The lift handle on an outdoor cabinet's door needs a housing, 8,000 a year, that guards the lever; it may stand 30 mm proud and reach 22 mm either side of the centreline. From the door's mid-height on that line, the lever is 19.4 mm wide from -58 to 84 mm, bowed at 800 mm radius to 24.5 mm high; a base plate 30.2 x 263.2 x 2 mm lies centred at -3.5 mm, screws come through the door at ±121 mm, a 17 mm key insert, 10 mm high, turns at -74 mm, and a key cover of 52 mm radius swings 90 degrees about a 6 mm peg at -110 mm, with a 5 mm stud 11.5 mm from it. A latch bolt 5.6 mm high slides on the plate, its horns 12 mm off centre up to -35 mm, and lifts with 149 N if the locked lever is pulled.

Besides covering the mechanism, this part holds the latch down when someone pulls on a locked handle. A deck 2.2 mm thick, with its underside 8 mm from the door, lies over bolt and key insert. It can't continue where the lever sits, so two rails, some 25 mm long, carry its underside on along either side of the lever. They end level with the bolt's horns and take up to 149 / 2 = 75 N each.

The side walls follow the lever's bow and are as high as the lever, so a sideways blow lands on them first. At 34 mm wide, the housing stays 5 mm inside its limit on each side.

A curved slot in the deck stops the cover's stud at both ends of its swing. Two 4 mm notches at the lower end let rain out.

It is injection moulded in PA6-GF30 with a 2.5 mm skin, parted on the rim that lies on the door. The screws enter two 9 mm bosses from behind, out of reach.

CAD program (CadQuery, mm):

```python
"""Housing."""

import math

import cadquery as cq

DRAFT = 1
PLAY = 0.2
DOOR_PILOT = 3.5
DOOR_DEEP = 10.5
HANDLE_Y = -3.5
HANDLE_WIDTH = 34
HANDLE_LENGTH = 267
CREST, BOW_R = 24.5, 800
LEVER_WIDTH, LEVER_TOP, LEVER_END, TOP_GAP, GAP = 19.4, 84, -58, 2, 0.4
SKIN = 2.5
BASE_THICK = 2
HOUSING_SCREWS = (-121, 121)
HANDLE_BOSS = 9
SKIN_R = SKIN / 2  # inside corners
CATCH_PIN = (-41, 13)
DECK_UNDER, DECK_TOP = 8, 10.2
KEY_Y = -74
KEY_NECK = 17
HORN_END = CATCH_PIN[0] + 6
RAIL_WIDTH, RAIL_LENGTH, RAIL_PITCH = 2, 28, 22.6  # two rails carry the deck's underside on, over the bolt's horns
COVER_Y, COVER_SWING, PEG_D, STUD_R, STUD_D = -110, 90, 6, 11.5, 5
COVER_R = LEVER_END - COVER_Y
DRAIN, DRAIN_X = 4, 9


def prism(length, width, height, corner=0, at=(0, 0, 0), draft=DRAFT):
    """A block that stands on `at`, or hangs from it if its height is negative, and narrows by the draft."""
    if not corner:
        profile = cq.Workplane("XY").rect(length, width)
    elif 2 * corner == length == width:
        profile = cq.Workplane("XY").circle(corner)
    else:
        profile = cq.Workplane("XY").placeSketch(cq.Sketch().rect(length, width).vertices().fillet(corner))
    block = profile.extrude(abs(height), taper=draft)
    if height < 0:
        block = block.rotate((0, 0, 0), (1, 0, 0), 180)
    return block.translate(at)


def post(d, height, at=(0, 0, 0), draft=DRAFT):
    return prism(d, d, height, d / 2, at, draft)


def bow(inset):
    """What lies under the bowed face of the handle."""
    return (
        cq.Workplane("YZ", origin=(-HANDLE_WIDTH, 0, CREST - BOW_R))
        .circle(BOW_R - inset)
        .extrude(2 * HANDLE_WIDTH)
    )


def handle_body(inset):
    """The outer shape that housing and key cover share, or the room in it."""
    return (
        prism(HANDLE_WIDTH - 2 * inset, HANDLE_LENGTH - 2 * inset, CREST + 1, max(4 - inset, 2), (0, HANDLE_Y, 0))
        .intersect(bow(inset))
        .faces(">Z")
        .edges()
        .fillet(max(3 - inset, SKIN_R))
    )


def cover_sweep():
    """What the key cover's upper end sweeps, with a gap round it."""
    return post(2 * COVER_R + 2.8, -CREST, (0, COVER_Y, DECK_TOP + CREST), 3)


def drains():
    """Notches under the lower end of the housing."""
    return [prism(DRAIN, 8, DRAIN, 0, (x, HANDLE_Y - HANDLE_LENGTH / 2, 0), 3) for x in (-DRAIN_X, DRAIN_X)]


def polar(r, angle):
    return r * math.cos(math.radians(angle)), r * math.sin(math.radians(angle))


window = LEVER_TOP + TOP_GAP - COVER_Y

# the deck's underside is rounded along the walls, but not at its upper end
room = (
    handle_body(SKIN)
    .cut(post(2 * COVER_R - 1, -CREST, (0, COVER_Y, DECK_UNDER + CREST)))
    .edges(
        cq.selectors.BoxSelector(
            (-HANDLE_WIDTH, -HANDLE_LENGTH, DECK_UNDER - 0.1),
            (HANDLE_WIDTH, KEY_Y, DECK_UNDER + 0.1),
        )
    )
    .fillet(SKIN_R)
)
housing = handle_body(0).cut(room)

for x in (-RAIL_PITCH / 2, RAIL_PITCH / 2):
    housing = housing.union(
        prism(RAIL_WIDTH, RAIL_LENGTH, DECK_UNDER + SKIN - CREST, 0, (x, HORN_END - RAIL_LENGTH / 2, CREST - SKIN))
    )
housing = housing.cut(cover_sweep())
housing = housing.cut(
    prism(LEVER_WIDTH + 2 * GAP + 0.3, window, DECK_TOP - CREST - 1, 1, (0, COVER_Y + window / 2, CREST + 1))
)
housing = (
    housing.cut(prism(HANDLE_WIDTH - 3, HANDLE_LENGTH - 3, BASE_THICK, 2.5, (0, HANDLE_Y, 0)))  # rebate for the base
    .edges(cq.selectors.NearestToPointSelector((-(HANDLE_WIDTH - 3) / 2, HANDLE_Y, BASE_THICK)))
    .fillet(0.4)
)
for drain in drains():
    housing = housing.cut(drain)

for y, roof in zip(HOUSING_SCREWS, (DECK_TOP - 1, DECK_TOP + 3.3)):
    housing = (
        housing.union(post(HANDLE_BOSS, -roof, (0, y, roof)))
        .edges(cq.selectors.NearestToPointSelector((0, y, roof - 1)))
        .fillet(SKIN_R / 2)
        .cut(post(DOOR_PILOT + 0.1, DOOR_DEEP + 2, (0, y, 0), 0.6))
    )

housing = housing.cut(cq.Workplane("XY", origin=(0, KEY_Y, 0)).circle(KEY_NECK / 2 + PLAY).extrude(CREST))
housing = housing.cut(cq.Workplane("XY", origin=(0, COVER_Y, 0)).circle(PEG_D / 2 + 0.1).extrude(CREST))

# its ends stop the cover
inner, outer = STUD_R - (STUD_D + 0.1) / 2, STUD_R + (STUD_D + 0.1) / 2
start, middle, end = 90 - COVER_SWING, 90 - COVER_SWING / 2, 90
stud_slot = (
    cq.Workplane("XY", origin=(0, COVER_Y, DECK_UNDER - SKIN_R))
    .moveTo(*polar(outer, start))
    .threePointArc(polar(outer, middle), polar(outer, end))
    .tangentArcPoint(polar(inner, end), relative=False)
    .threePointArc(polar(inner, middle), polar(inner, start))
    .tangentArcPoint(polar(outer, start), relative=False)
    .close()
    .extrude(DECK_TOP - DECK_UNDER + SKIN_R)
)
housing = housing.cut(stud_slot)

result = housing
```
